Design the lever that stops a plug-in switch from leaving its bus duct while it is on.

Datum: a 6 mm pivot on the box's right wall. The lever's plane begins 115 mm from the box's centre line. The drive cam's axis is 19 mm towards the line end and 52 mm above. It has a 33 mm rim and a notch 8.4 mm wide; at OFF the notch's round end is centred 27.5 mm straight above the pivot. As the cam turns it must swing the lever 17 degrees and hold it there.

The duct's rail has its outer face 100 mm from the centre line and its back edge 46 mm below the pivot. At OFF the lever must pass a 16 mm notch in the rail, centred 14 mm towards the load end; at ON it must lie behind the solid rail. On its way to the rail the lever passes through a slot in the box's back, 12 mm below the pivot. The slot runs from 10 mm towards the load end to 6.05 mm towards the line end, and its ends stop the lever at OFF and ON. Pull: 280 N. Yearly need: 2,000.

The cam's notch calls for a gear-like tooth, the rail for a foot, so this is a two-armed lever. The upper arm ends in an 8 mm round tooth at 27.5 mm radius. Its neck tapers to about 5 mm below the tooth, so that the notch's edge clears it as the cam turns.

The lower arm is 12 mm wide and its foot is bent inward, reaching 5 mm behind the rail with 1.5 mm to spare. At OFF the swung foot takes about 12.4 mm of the 16 mm notch.

A pull of 280 N acts about 19 mm from the middle of the plate. On a 12 x 3 mm section that gives 280 × 19 / 18 = 296 MPa, too much for mild steel. I use C45, laser cut, bent soft on a 4.5 mm radius, then hardened to 32 HRC, which also helps the tooth against wear. Zinc plated.

The model, in CadQuery:

```python
"""Duct lock. Off, its foot passes the notch in the duct's rail; on, it lies behind the rail, or butts on it before the stabs can touch."""

import cadquery as cq

WIDTH = 245
SHEET = 1.5
WALL_IN = WIDTH / 2 - SHEET
PLATE = 3  # steel of the mechanism
DUCT_W, DUCT_FACE, RAIL = 200, 4, 30  # width over the rails, distance from the box, depth of the rails
RAIL_EDGE = -DUCT_FACE - RAIL
WALL_WASHER = 3
LATCH_X = WALL_IN - WALL_WASHER - PLATE
DUCT_LOCK_AT, DUCT_LOCK_TRAVEL, TOOTH_R, TOOTH_D, TAIL = (196, 12), 17, 27.5, 8, 12  # the pivot is 196 from the box's load end and 12 above its back; the right rail has a notch from 174 to 190 from that end
PIN_D = 6

foot = RAIL_EDGE - 1.5 - DUCT_LOCK_AT[1]
foot_end = DUCT_W / 2 - 5 - LATCH_X
bend = 1.5 * PLATE  # inside radius

tooth = (
    cq.Workplane("XY")
    .transformed(rotate=(0, 0, DUCT_LOCK_TRAVEL))
    .polyline([(-5.5, 0), (5.5, 0), (2, TOOTH_R), (-2, TOOTH_R)])
    .close()
    .extrude(PLATE)
    .moveTo(0, TOOTH_R)
    .circle(TOOTH_D / 2)
    .extrude(PLATE)
)

tail = (
    cq.Workplane("YZ")
    .moveTo(foot, foot_end)
    .lineTo(foot, -bend)
    .tangentArcPoint((bend, bend))
    .lineTo(0, 0)
    .lineTo(0, PLATE)
    .lineTo(foot + bend, PLATE)
    .tangentArcPoint((-bend - PLATE, -bend - PLATE))
    .lineTo(foot - PLATE, foot_end)
    .close()
    .extrude(TAIL / 2, both=True)
)

lever = (
    cq.Workplane("XY")
    .circle(7.5)
    .extrude(PLATE)
    .union(tooth)
    .union(tail)
    .faces(">Z")
    .workplane(origin=(0, 0, 0))
    .hole(PIN_D + 0.2)
)

result = lever
```
